This piece is the last limit of a robot's waist, behind the software. One is fixed to the base and an identical one to the turning shoulder, and they strike each other at both ends of travel.

- Datum: the waist axis. Both blocks are centred 105 mm from it, one at the rear of the base and one at the front of the shoulder.
- The base's deck and the shoulder's underside face each other 10 mm apart. Both are aluminium castings, solid for 30 mm behind these faces where the blocks stand. To each side of its block the deck is 16 mm thick.
- The controller stops at ±170°. First touch must come 2 to 3° later.
- One block carries a rubber pad on each side, 24 x 7.5 x 4 mm.
- The drive can push with 280 N m.
- The waist turns at up to 401°/s. Stretched out with its load, the arm has roughly 8 kg m² about the waist axis, and the stop must hold it at that speed too.
- Oil and coolant mist; 800 a year.

280 N m at 105 mm is 2.7 kN. Screws alone would take that in shear, in soft aluminium. So the block has a foot of 26 x 48 x 12 mm that lies flush in a pocket, and the pocket's wall takes the push: 2.7 kN on a flat of 14 x 12 mm is 16 MPa. Two M8 screws, sunk in the foot, only hold it down.

A tooth 8.5 mm high stands on the foot. It clears the opposite face by 1.5 mm and overlaps the other tooth by 7 mm. Its flanks are radial, 2.7° to each side, so the blocks meet flat. The pad's face lies 4 mm off its flank, so its inner end, 93 mm from the axis, touches first. Two teeth and the pad take up 2 × 2.7 + 2.5 = 7.9°, which puts first touch at 172.1°.

The force acts about 5 mm above the foot. Even at the tooth's narrow end, 8.7 mm, bending stays near 40 MPa under the drive's push, which plain C45 would bear.

A crash at full speed is far worse. The arm then carries ½ × 8 × 7² = 200 J, of which the pad takes only a few. If pad, blocks and the arm's own flex give 5 mm at the blocks, the mean force is 40 kN. A force that rises evenly peaks at twice that, 80 kN, and bending reaches 1200 MPa. C45 yields near 340 MPa, so in that steel the tooth bends over. The block is therefore of 42CrMo4, quenched and tempered to 36 to 40 HRC, which gives a yield point of at least 900 MPa. Bar of this thickness that is sold ready tempered is sure of only about 650 MPa, so the blanks are treated to order. The tooth's root, 26 mm long and 9.9 mm thick on average, then yields at the skin, but bends over only at 900 × 26 × 9.9² / 4 / 5 = 115 kN, which leaves room for the shear.

The pocket's wall is the weaker part. 80 kN on its flat is 480 MPa, and still 260 MPa once the foot's round corners bear too, while cast aluminium yields near 200 MPa. So the wall dents, and these sums don't show that it holds. Before the series, one robot must be run into its stop at full speed, stretched out and loaded, from both sides. After such a crash both blocks and the pads are renewed, and the pockets are checked for dents and cracks.

Blanks are sawn from bar, quenched and tempered, and only then milled, so that the foot keeps its fit in the pocket. The block is then tumbled and blackened.

CAD program (OpenSCAD, mm):

```openscad
// Stop block. A foot that lies flush in its pocket, and a tooth with radial flanks.
// The origin is the middle of the foot's underside, with the tooth up; the waist axis lies at x = -105.
// Steel 42CrMo4, quenched and tempered to 36 to 40 HRC before milling.

$fn = 96;
eps = 0.01;

// M8 screws
CLEARANCE = 9;
COUNTERBORE = 15;

// the J1 stop blocks stand in pockets
STOP_R = 105;
STOP_FOOT = [26, 48];
STOP_SUNK = 12;
STOP_CORNER = 6;
STOP_TOOTH = 8.5;
STOP_FLANK = 2.7;
STOP_SPOTS = [[0, -14], [0, 14]];
STOP_GRIP = 3.8;

// Clearance holes, with counterbores that rise `sunk` above the heads' seats.
module cleared(spots, grip, sunk) {
    for (spot = spots) translate(spot) {
        translate([0, 0, -eps])
            cylinder(d = CLEARANCE, h = grip + 2 * eps);
        translate([0, 0, grip])
            cylinder(d = COUNTERBORE, h = sunk + eps);
    }
}

module stop_foot() {
    offset(r = STOP_CORNER)
        square([STOP_FOOT[0] - 2 * STOP_CORNER, STOP_FOOT[1] - 2 * STOP_CORNER], center = true);
}

module stop_tooth() {
    x = STOP_FOOT[0] / 2;
    y0 = (STOP_R - x) * tan(STOP_FLANK);
    y1 = (STOP_R + x) * tan(STOP_FLANK);
    polygon([[-x, -y0], [x, -y1], [x, y1], [-x, y0]]);
}

difference() {
    union() {
        linear_extrude(STOP_SUNK) stop_foot();
        linear_extrude(STOP_SUNK + STOP_TOOTH) stop_tooth();
    }
    cleared(STOP_SPOTS, STOP_GRIP, STOP_SUNK - STOP_GRIP);
}
```
